This tube is the upright of a folding golf trolley, between a pivot at the bottom and the handle's hinge at the top. The pivot axis is the datum.

- Bottom: it stands on an aluminium 6061 foot with a round of 13 mm radius about the pivot.
- Top: it meets an aluminium 6061 barrel, 48 mm across, with its axis 529 mm straight above and parallel to the pivot.
- A drink holder with a 25 mm clamp bore grips it about 305 mm up.
- A strut for the bag's cradle joins its front, 80 mm below the barrel's axis.
- A 4 mm cable enters from the left, 114 mm up, and runs inside to the top. Its plug needs a 7 mm hole.
- Load: 110 N m fore and aft at the foot.
- Between its ends it may bow rearward by up to 40 mm.
- 3,000 a year; rain.

The clamp sets the outside at 25 mm, so the wall carries the load. With 3 mm, the section modulus is 1,022 mm³, and 110 N m gives 108 MPa. 6061-T6 yields at about 240 MPa, provided that the mast is heat-treated after welding. The 19 mm bore leaves ample room for the cable.

The tube is rolled to a radius of 1,060 mm between two straight ends of 100 mm, which bows it 29 mm rearward. The straight ends make coping simple: the lower one is cut to the foot's 13 mm radius, the upper one to the barrel's 24 mm, and both fit closely for welding.

The 7 mm cable hole is in the left side. The mast bends fore and aft, so that side lies on the neutral axis, and the hole costs hardly any strength. In the front or back wall it would sit where the stress is highest.

CAD program (CadQuery, mm):

```python
"""Mast tube."""

import math
import cadquery as cq


def sin(degrees):
    return math.sin(math.radians(degrees))


def cos(degrees):
    return math.cos(math.radians(degrees))


# Side view: x is rearward, y is up, z is to the left
MAST_D, MAST_WALL, MAST_LEG, MAST_R, MAST_LEAN = 25, 3, 100, 1060, 9
MAST_BEND = MAST_R * math.radians(2 * MAST_LEAN)
MAST_H = 2 * (MAST_LEG * cos(MAST_LEAN) + MAST_R * sin(MAST_LEAN))
FOOT_R = 13
CABLE_EXIT = 114
GROMMET_HOLE = 7


def on_mast(along):
    """A point on the mast's centre line, so far from the pivot."""
    turned = min(max((along - MAST_LEG) / MAST_R, 0), math.radians(2 * MAST_LEAN))
    lean, straight = MAST_LEAN - math.degrees(turned), along - MAST_LEG - turned * MAST_R
    x = MAST_LEG * sin(MAST_LEAN) + MAST_R * (cos(lean) - cos(MAST_LEAN)) + straight * sin(lean)
    y = MAST_LEG * cos(MAST_LEAN) + MAST_R * (sin(MAST_LEAN) - sin(lean)) + straight * cos(lean)
    return x, y


BARREL_D = 48

centre_line = (
    cq.Workplane("XY")
    .moveTo(0, 0)
    .lineTo(*on_mast(MAST_LEG))
    .threePointArc(on_mast(MAST_LEG + MAST_BEND / 2), on_mast(MAST_LEG + MAST_BEND))
    .lineTo(0, MAST_H)
)

mast = (
    cq.Workplane(cq.Plane(origin=(0, 0, 0), xDir=(0, 0, 1), normal=(sin(MAST_LEAN), cos(MAST_LEAN), 0)))
    .circle(MAST_D / 2)
    .circle(MAST_D / 2 - MAST_WALL)
    .sweep(centre_line)
)

foot = cq.Workplane("XY").circle(FOOT_R).extrude(MAST_D, both=True)
barrel = cq.Workplane("XY").center(0, MAST_H).circle(BARREL_D / 2).extrude(MAST_D, both=True)
cable_hole = cq.Workplane("XY").center(*on_mast(CABLE_EXIT)).circle(GROMMET_HOLE / 2).extrude(MAST_D)

result = mast.cut(foot).cut(barrel).cut(cable_hole)
```
